Design the right-hand arm that joins a plow's push deck to its lift pivot. We make ten machines a year, with one right arm each.

The origin is the pivot's axis on the machine's centre line. A fixed tower side has its inner face 105 mm out. The arm turns beside it on a bronze sleeve, 17.7 mm outside and 9 mm long, and wants about 1.5 mm of play on each side.

The push deck is steel, its top 22 mm below the pivot. It starts 92 mm forward, 108 mm out, and tapers to 66 mm out at 193 mm forward. A 26 mm barrel stands on it, 135 mm forward and 49 mm out.

A push on the blade's end loads the arm lengthwise with 2 kN. When a snow bank lifts one end of the raised blade, the arm's top meets a stop edge 21 mm forward of the pivot and 24 mm above it, and bends there with about 210 N m.

The arm must run straight beside the tower and then follow the deck's taper. One strip of S355, laser-cut and bent once, does this without a joint between pivot and deck. It is welded to the deck and powder coated with it.

Thickness is 6 mm: the 9 mm sleeve less 1.5 mm of play a side. Height is 32 mm. At the stop edge, bending is 210,000 / (6 × 32² / 6) = 205 MPa, under 355 MPa. Beside the 18 mm pivot hole 2 × 7 × 6 = 84 mm² remains. The raised arm's top runs 16 mm from the pivot's axis, so it meets the stop √(21² + 24² − 16²) = 27.6 mm along the arm. The stop brings 210 / 0.0276 = 7.6 kN to the pivot, or 91 MPa.

The first 88 mm is straight and drops by 6 mm, which brings the lower edge down to the deck's top, 22 mm below the pivot. Then the arm bends inward by 25 degrees, with a 9 mm inside radius, and runs on for 125 mm. That keeps it on the tapering deck, with a long weld, and outside the barrel.

CAD program (build123d, mm):

```python
"""Right push arm, from its pivot forward along x, with y down and z inward. Its outer face, at z = 0, is 103.5 from the machine's centre line."""

from functools import cache
from build123d import *

HEAVY = 6
PIVOT_HOLE = 18
ARM_HEIGHT, ARM_DROP, ARM_STRAIGHT, ARM_BEND, ARM_ANGLE, ARM_SLANT = 32, 6, 88, 9, 25, 125


def outline(*corners):
    """A sketch through corners (x, y) or (x, y, radius)."""
    points = [c[:2] for c in corners]
    area = sum(a[0] * b[1] - a[1] * b[0] for a, b in zip(points, points[1:] + points[:1]))
    with BuildSketch() as sketch:
        Polygon(*(points if area > 0 else points[::-1]), align=None)
        for x, y, radius in (c for c in corners if len(c) == 3):
            fillet(sketch.vertices().sort_by_distance((x, y, 0))[0], radius)
    return sketch.sketch


def holes(places, d):
    with Locations(*places):
        Circle(d / 2, mode=Mode.SUBTRACT)


def bend(plane, y0, y1, thickness, radius, angle):
    """Bends the sheet that ends on the plane's y axis, up for a positive angle, and gives the plane of the next flat."""
    end = Plane(plane.origin, x_dir=plane.y_dir, z_dir=plane.x_dir)
    axis = Axis(plane.from_local_coords((0, 0, thickness + radius if angle > 0 else -radius)), plane.y_dir * (-1 if angle > 0 else 1))
    revolve(end * outline((y0, 0), (y1, 0), (y1, thickness), (y0, thickness)), axis, abs(angle))
    return Plane(axis.position + (plane.origin - axis.position).rotate(Axis((0, 0, 0), axis.direction), abs(angle)),
                 x_dir=plane.x_dir.rotate(Axis((0, 0, 0), axis.direction), abs(angle)), z_dir=plane.z_dir.rotate(Axis((0, 0, 0), axis.direction), abs(angle)))


@cache
def make_left_push_arm():
    """From its pivot forward along x, with y up and z inward."""
    half = ARM_HEIGHT / 2
    low, high = -ARM_DROP - half, half - ARM_DROP
    with BuildPart() as arm:
        with BuildSketch():
            add(outline((0, -half), (ARM_STRAIGHT, low), (ARM_STRAIGHT, high), (0, half)))
            Circle(half)
            holes([(0, 0)], PIVOT_HOLE)
        extrude(amount=HEAVY)
        slant = bend(Plane((ARM_STRAIGHT, 0, 0)), low, high, HEAVY, ARM_BEND, ARM_ANGLE)
        extrude(slant * outline((0, low), (ARM_SLANT, low), (ARM_SLANT, high), (0, high)), HEAVY)
    return arm.part


with BuildPart() as arm:
    add(make_left_push_arm())
    mirror(about=Plane.XZ, mode=Mode.REPLACE)

result = arm.part
```
